Under the foot plate of an ankle trainer runs a spine that carries the plate and sets its distance from the ankle. From the ankle axis, y runs square to the sole and z toward the toes.

- Plate: back face at y = 87 in the middle setting, four countersunk M4 holes at z = -45, 5, 55 and 105.
- Heel cup: fixed to the plate, it reaches down to z = -69, between y = 2 and 87 in the middle setting.
- Slide: a T-slot along y in a bridge behind the heel, 25.2 mm wide from z = -106 to -99, then 17.2 mm wide to z = -92. It has its full width from y = 15, near its closed end, to y = 118, where it is open.
- Setting: five places, 10 mm apart. A hand screw at y = 88 comes up through the slot's floor; its point is 5.5 mm thick.
- With the screw drawn back a little, the plate slides but can't fall out.
- Load, away from the foot: 545 N at z = 110 and 150 N at z = 0.
- Volume: 200 a year.

The spine is an L: an upright behind the plate and a T-shaped foot in the slot. I mill it from 30 mm 6061-T6 plate, so load runs round the corner without a joint. Both sides are faced to bring it to 25 mm, as rolled plate varies in thickness by more than the head's play in the slot.

Bending peaks low on the upright. At the z = -45 screw it is 545 x 155 + 150 x 45 = 91 N m on a depth of 22 mm, about 54 MPa with the thread taken off the width. Higher up there is less to carry, so it tapers to 15 mm. The inner corner, which the load pulls open, has a 6.5 mm radius.

The foot is 80 mm long, to resist tipping in the slot. Its head is 25 mm wide and its neck 17 mm, each with 0.2 mm of play. In its end face are five 5.6 mm holes, 5 mm deep. The screw's point enters one and presses the head against the slot's lips. A groove 1.5 mm deep joins the holes: with the point drawn back into it, the plate slides, and the groove's ends stop it.

The model, in OpenSCAD:

```openscad
// Foot spine, drawn with the brief's y along x and its z along y; z = 0 is the middle of its width.
// The knob's dog point enters one of the holes in its T-shaped foot, and presses it against the
// slot's lips. Drawn back, it runs in a groove whose ends stop the slide.

$fn = 96;
eps = 0.01;

SOLE_TRAVEL = 40;
SOLE_STEP = 10;
SHEET_T = 3;
BRIDGE_Z = [-118, -92];
// the sole's slide; the knob's dog point, the depth of its holes and of the groove that joins them
T_SLOT_Z = [-106, -99];
T_NECK = 17;
T_PLAY = 0.2;
DETENT = [5.5, 5, 1.5];
SOLE_Y = 84;
SPINE_T = 25;
SPINE_D = 18;
SPINE_TOP = 115;
SPINE_FOOT = [36, 116];
SPINE_FOOT_TOP = -78;
SPINE_SCREW_Z = [-45, 5, 55, 105];
SOLE_KNOB_Y = 88;

PITCH = 0.7;  // M4

SPINE_Z = T_SLOT_Z[0] + T_PLAY;

front = SOLE_Y + SHEET_T;
top = SPINE_FOOT_TOP;
y0 = SPINE_FOOT[0];
y1 = SPINE_FOOT[1];
dog = DETENT[0];
deep = DETENT[1];
groove = DETENT[2];

function polar(r, degrees, centre = [0, 0]) = centre + r * [cos(degrees), sin(degrees)];

// The points of corner b, between a and c: an arc where it has a radius.
function rounded(a, b, c, steps = 24) =
    let (
        p = [b[0], b[1]],
        u = p - [a[0], a[1]],
        v = [c[0], c[1]] - p,
        r = len(b) > 2 ? b[2] : 0,
        first = atan2(u[1], u[0]),
        turn = atan2(cross(u, v), u * v),
        side = sign(turn),
        start = polar(-r * tan(abs(turn) / 2), first, p),
        centre = polar(r, first + side * 90, start)
    )
    r == 0 ? [p] : [for (i = [0:steps]) polar(r, first - side * 90 + turn * i / steps, centre)];

// A face from corners [x, y] or [x, y, radius], listed anticlockwise.
module outline(corners) {
    n = len(corners);
    polygon([for (i = [0:n - 1])
        each rounded(corners[(i + n - 1) % n], corners[i], corners[(i + 1) % n])]);
}

// A blind thread above z = 0, with its core hole three pitches deeper.
module tapped(d, depth) {
    translate([0, 0, -eps]) {
        cylinder(d = d, h = depth + eps);
        cylinder(d = d - PITCH, h = depth + 3 * PITCH + eps);
    }
}

module detent_groove() {
    hull()
        for (s = [-1, 1])
            translate([SOLE_KNOB_Y + s * SOLE_TRAVEL / 2, 0])
                circle(d = dog + 0.5);
}

difference() {
    linear_extrude(height = SPINE_T, center = true)
        outline([
            [y0, SPINE_Z],
            [y1, SPINE_Z],
            [y1, top, 6],
            [front + SPINE_D + 4, top + 30, 40],
            [front + SPINE_D - 3, SPINE_TOP, 6],
            [front, SPINE_TOP],
            [front, top, 6.5],
            [y0, top, 6]
        ]);

    // Slots beside the neck of the T
    for (s = [-1, 1])
        translate([y0 - eps, T_SLOT_Z[1], s * SPINE_T / 2 - (SPINE_T - T_NECK) / 2])
            cube([y1 - y0 + 2 * eps, BRIDGE_Z[1] - T_SLOT_Z[1] + T_PLAY, SPINE_T - T_NECK]);

    // Groove for the drawn-back dog point
    translate([0, SPINE_Z - eps, 0])
        rotate([-90, 0, 0])
            linear_extrude(height = groove + eps)
                detent_groove();

    // Screw holes in the front
    for (z = SPINE_SCREW_Z)
        translate([front, z, 0])
            rotate([0, 90, 0])
                tapped(4, 9);

    // Detent holes
    for (y = [-SOLE_TRAVEL / 2 : SOLE_STEP : SOLE_TRAVEL / 2])
        translate([SOLE_KNOB_Y + y, SPINE_Z - eps, 0])
            rotate([-90, 0, 0])
                cylinder(d = dog + 0.1, h = deep + eps);
}
```
